This piece closes the outer end of a survey drone's right wing. Distances x are outward from the aircraft's centre line.

- The wing ends at x = 1,125 with a chord of 187 mm and skins 1.0 mm thick. The tip must continue its surface.
- The full span is 2,500 mm, so the end lies at x = 1,250.
- The end is what meets the grass when the aircraft leans; carry it at least 40 mm above the wing's chord plane.
- Inside the wing, spar and rear web stop at x = 1,108. The aileron occupies the last 40 mm of chord up to x = 1,123, and the web ahead of it begins 50.5 mm from the trailing edge.
- Lift on the tip reaches 15 N, about 48 mm outside the joint.
- Outdoor use in sun. 120 a year, without moulding tools.

The form curves in two directions and narrows to a point, and the number is small, so I print it in ASA, which stands sunlight. It is printed with the joint down and the point up. The 50 mm behind the spigot and the 1.5 mm step round it start 12 mm above the bed, and are printed on support.

The chord shrinks from 187 to 8 mm while the tip rises 45 mm, slowly at first so that the surface runs on from the wing without a kink. A spigot reaches 12 mm into the wing, to x = 1,113, and stays 5 mm clear of the spar. It leaves 0.5 mm to the skins for thickened glue and stops 50.65 mm ahead of the trailing edge, clear of the aileron. The 15 N make only 0.7 N m at this joint.

The walls are about 1.4 mm and the inside is hollow. On top beside the joint, and at the leading edge near x = 1,195, they thin to about 1.0 mm. Beyond x = 1,226 the section is too thin for a useful hollow, so the end is solid and survives knocks better.

The part in FreeCAD (millimetres):

```python
"""Right wing tip. It is drawn as the left one and mirrored, so outward is -x; y = 0 at the trailing edge, z = 0 in the chord plane."""

import FreeCAD as App
import Part
from FreeCAD import Vector

BOND = 0.15  # glue line
FILL = 0.5  # thickened glue against the rough inside of a skin
SEAM = 0.09  # from a formed half's rim to its parting plane
HALF_SPAN = 1250
ROOT_X, TIP_X = 105, 1125
ROOT_CHORD, TIP_CHORD = 271, 187
SKIN = 1.0
UPPER = (0.045, 0.112, 0.100, 56, 0.18)
LOWER = (0.028, 0.042, 0.036, 135, 0.03)
WING_TIP = [(TIP_X, TIP_CHORD, 0), (1150, 181, 0.5), (1175, 169, 4), (1195, 154, 9), (1212, 133, 16), (1226, 106, 25), (1237, 74, 33),
            (1245, 40, 40), (HALF_SPAN, 8, 45)]
AILERON_CHORD = 40
LIP = 7
REAR_WEB = 1.5
TIP_SPIGOT = 12
TIP_WALL = 1.4


def row_at(rows, at):
    """The row at that place, on smooth curves through the rows that never overshoot them."""
    keys = [r[0] for r in rows]
    k = min(max(sum(v <= at for v in keys) - 1, 0), len(rows) - 2)
    step, t, out = keys[k + 1] - keys[k], (at - keys[k]) / (keys[k + 1] - keys[k]), []
    for values in list(zip(*rows))[1:]:
        rates = [(b - a) / (v - u) for a, b, u, v in zip(values, values[1:], keys, keys[1:])]
        slopes = [rates[0], *(2 * p * q / (p + q) if p * q > 0 else 0 for p, q in zip(rates, rates[1:])), rates[-1]]
        out.append((1 + 2 * t) * (1 - t) ** 2 * values[k] + t * (1 - t) ** 2 * step * slopes[k]
                   + t * t * (3 - 2 * t) * values[k + 1] + t * t * (t - 1) * step * slopes[k + 1])
    return out


def surface(foil, chord, wall=0.0, size=1.0):
    """One surface of an aerofoil as (y, height), trailing edge at y = 0: the six poles of its curve, and the end of its flat aft part."""
    nose, shoulder, crest, flat, slope = foil
    edge = SEAM + SKIN - wall
    reach = flat + 0.3 * (0.75 * chord - flat)
    points = [(-chord, 0), (-0.998 * chord, nose * chord), (-0.9 * chord, shoulder * chord), (-0.5 * chord - 0.35 * flat, crest * chord),
              (-reach, slope * reach), (-flat, slope * flat), (0, 0)]
    shifts = [(wall, SEAM), (wall, SEAM - 1.2 * wall), (0.3 * wall, -0.95 * wall), (0, -wall), (0, edge), (0, edge), (0, edge)]
    lowest = (SEAM, SEAM + 0.2, SEAM + 0.2, SEAM + 0.2, -wall, -wall, -wall)
    return [(y * size + dy, max(z * size + dz, low)) for (y, z), (dy, dz), low in zip(points, shifts, lowest)]


def bezier(poles):
    curve = Part.BezierCurve()
    curve.setPoles(poles)
    return curve.toShape()


def foil_wire(upper, lower, short=0.0):
    """A whole aerofoil from the points of its two surfaces; it may stop short of the trailing edge."""
    nose = (upper[0] + lower[0]) * 0.5
    ends = [p[6] + (p[5] - p[6]) * (short / (p[6].y - p[5].y)) for p in (upper, lower)]
    aft = Part.makePolygon([upper[5], *ends, lower[5]])
    return Part.Wire([bezier([nose, *upper[1:6]]), *aft.Edges, bezier([*lower[5:0:-1], nose])])


def wing_chord(x):
    return ROOT_CHORD + (TIP_CHORD - ROOT_CHORD) * (x - ROOT_X) / (TIP_X - ROOT_X)


def wing_points(x, up, wall=0.0):
    return [Vector(x, y, up * z) for y, z in surface(UPPER if up > 0 else LOWER, wing_chord(x), wall)]


def wing_wire(x, wall=0.0, short=0.0):
    return foil_wire(wing_points(x, 1, wall), wing_points(x, -1, wall), short)


def tip_points(x, chord, rise, up, wall=0.0):
    return [Vector(x, y, rise + up * z) for y, z in surface(UPPER if up > 0 else LOWER, TIP_CHORD, wall, chord / TIP_CHORD)]


WEB_Y = -LIP - 2 - REAR_WEB  # the rear web's front face, from the hinge line
TO_REAR_WEB = AILERON_CHORD - WEB_Y + BOND


def make_left_wing_tip():
    """Hollow, on a spigot that is bonded into the skins: a piece of its own"""
    def wires(rows, wall=0.0, short=0.0):
        return [foil_wire(tip_points(*row, 1, wall), tip_points(*row, -1, wall), short) for row in rows]

    x, chord, rise = WING_TIP[5]
    ridge = foil_wire(*([Vector(x, p.y, rise + 2 + p.z / 8) for p in tip_points(x, chord - 14, 0, up, 1.6)] for up in (1, -1)), 26)
    between = [(v, *row_at(WING_TIP, v)) for v in range(WING_TIP[1][0], WING_TIP[3][0] + 1, 9)]
    room = [*wires([(TIP_X + 3, TIP_CHORD - 1, WING_TIP[1][2]), *between], TIP_WALL, 14), *wires(WING_TIP[4:5], TIP_WALL + 0.6, 18), ridge]

    part = Part.makeLoft(wires([(TIP_X + BOND, *WING_TIP[0][1:]), *WING_TIP[1:]]), True, False, False, 8)
    part = part.cut(Part.makeLoft(room, True, True))
    spigot = Part.Face(wing_wire(TIP_X + 1, SKIN + FILL, TO_REAR_WEB))
    part = part.fuse(spigot.extrude(Vector(-TIP_SPIGOT - 1, 0, 0)))
    bore = Part.Face(wing_wire(TIP_X + 5, SKIN + FILL + TIP_WALL, TO_REAR_WEB + 1.5))
    part = part.cut(bore.extrude(Vector(-TIP_SPIGOT - 6, 0, 0)))
    return part.removeSplitter()


result = make_left_wing_tip().mirror(Vector(0, 0, 0), Vector(1, 0, 0))
Part.show(result)
```
